In a hydraulic knee this small valve keeps working pressure away from the expansion chamber, yet lets oil pass slowly out as it warms and quickly back when the circuit runs short. It moves freely in an upright bore. Depths are from the face of the plug that closes the top.
- Bore: 3.3 mm to 2.5 mm depth, then a 118 degree cone down to 2.5 mm diameter.
- Circuit port: opens into the bore's side from 7.6 to 9.6 mm depth; up to 2.5 MPa, while the knee straightens.
- Expansion chamber: joins the bore's lower end, at about 0.15 MPa.
- The valve is shut when down and open when up, with no spring.
- Medium: clean damper oil.
- 1,000 a year.

A spool can use the pressure itself as its spring. Its lower land is 2.48 mm in diameter, 4.8 mm² in area, so 2.5 MPa in the circuit presses it down with about 12 N. When the circuit falls below the expansion chamber's pressure, the same area lifts it.

Down, the 3.1 mm head rests on the bore's drilled cone, and the 1.6 mm long land reaches 1.2 mm past the port's lower edge. Only the 0.02 mm of clearance is left for warm oil to creep through. The head stops 1.8 mm short of the plug. Lifted that far, the land uncovers about 0.6 mm of the port and oil flows back. Between land and head a 1.8 mm waist keeps the port open to the spool.

It is turned complete from C360 brass rod, which cuts cleanly at this size and runs well in oil. Only the land is ground, since its clearance sets the leak.

The model, in build123d:

```python
"""Feed spool, drawn in its lower position: z points up, and the face of the plug is at z = 13."""

from build123d import *

DRILL_POINT = 0.3  # height of a 118 degree point, in diameters
REAM_STOCK, REAM_RUN_OUT, TAP_RUN_OUT = 0.2, 0.6, 2  # the last in pitches
BUMPER_SEAT = 2
NOSE_TOP = 18
PLUG_L = 3
SPOOL_LIFT = 1.8
SPOOL_TOP = NOSE_TOP - BUMPER_SEAT - PLUG_L - SPOOL_LIFT
FEED_SPOOL = [(0, 2.2), (1.24, 2.2), (1.24, 3.8), (0.9, 3.8), (0.9, 9), (1.2, 9), (1.2, 10.24), (1.55, 10.45), (1.55, SPOOL_TOP), (0, SPOOL_TOP)]


def half_section(profile, plane):
    with BuildSketch(Plane(plane.origin, plane.x_dir, -plane.y_dir)) as sketch:
        with BuildLine():
            for a, b in zip(profile, profile[1:] + profile[:1]):
                RadiusArc(a[:2], b[:2], b[2]) if len(b) == 3 else Line(a[:2], b)
        make_face()
    return sketch.sketch


def turn(profile, plane=Plane.XY, mode=Mode.ADD):
    """A turned outline, revolved about the plane's normal."""
    revolve(half_section(profile, plane), Axis(plane.origin, plane.z_dir), mode=mode)


def pilot(hole):
    """Diameter and depth of the drill that starts a hole."""
    if hole.kind == "tap":
        return hole.d - hole.pitch + 0.05 * (hole.pitch in (0.75, 1.25)), hole.depth + TAP_RUN_OUT * hole.pitch
    if hole.kind == "ream":
        return round(hole.d - REAM_STOCK, 1), hole.depth + REAM_RUN_OUT
    return hole.d, hole.depth


def drill(*holes):
    for hole in holes:
        d, depth = pilot(hole)
        steps = [(d / 2, hole.depth), (d / 2, depth)] if depth > hole.depth else []
        point = 0 if hole.kind == "flat" else DRILL_POINT * d
        turn([(0, 0), (hole.d / 2, 0), (hole.d / 2, hole.depth), *steps, (0, depth + point)], Plane(hole.at, z_dir=hole.along), Mode.SUBTRACT)


def turned(profile, *holes):
    with BuildPart() as piece:
        turn(profile)
        drill(*holes)
    return piece.part


result = turned(FEED_SPOOL)
```
